This part opens and closes the idle-air slot of a car engine. It turns 60 degrees on a small shaft inside a 15 mm bore, and we need 100,000 a year.

Take the shaft's axis as datum, with the slot's middle at 0 degrees. The slot is 6 mm wide and runs from 1 to 16 mm in height. The outlet starts 47 degrees round on the other side from the opening turn. The shaft is 6.01 mm in diameter above a 7 mm collar, whose top is at −0.5 mm; a bearing sits above 20 mm. Shut, the part should leak as little as it can without rubbing. Open, it must leave at least 35 mm² for the air. The air is damp and carries some oil and salt, from −40 to 120 °C.

The outline can stay the same along the whole height, which suits pressing and sintering. Stainless powder stands the damp, and only the bore and the rim need grinding.

The slot spans 47 degrees of the bore. I make the blade 64 degrees wide, so when shut it overlaps by about 8 degrees on each side. After 60 degrees its edge stands 4 degrees clear of the slot. It is 18 mm high, from the collar to 17.5 mm, which covers the slot by 1.5 mm at both ends.

The rim is 14.94 mm in diameter and runs 0.03 mm off the bore. The hub is 10.5 mm, a compromise: it leaves 2.25 mm of wall round the shaft and a passage of 2.25 × 18 = 40 mm² for the air. The 6 mm bore is pressed 0.01 mm tight on the shaft, against the collar.

CAD program (CadQuery, mm):

```python
"""Shutter."""

import math

import cadquery as cq

SHUTTER, SHUTTER_HUB, SHUTTER_BORE, SHUTTER_ARC, SHUTTER_Z = 14.94, 10.5, 6, 64, (-0.5, 17.5)


def sector(radius, start, angle, height):
    def point(degrees):
        a = math.radians(degrees)
        return radius * math.cos(a), radius * math.sin(a)

    return (
        cq.Workplane("XY", origin=(0, 0, SHUTTER_Z[0]))
        .lineTo(*point(start))
        .threePointArc(point(start + angle / 2), point(start + angle))
        .close()
        .extrude(height)
    )


stock = 0
height = SHUTTER_Z[1] - SHUTTER_Z[0]

shutter = (
    cq.Workplane("XY", origin=(0, 0, SHUTTER_Z[0]))
    .circle(SHUTTER_HUB / 2)
    .extrude(height)
    .union(sector(SHUTTER / 2 + stock, -SHUTTER_ARC / 2, SHUTTER_ARC, height))
    .faces(">Z")
    .workplane(origin=(0, 0, 0))
    .hole(SHUTTER_BORE - 2 * stock)
)

result = shutter
```
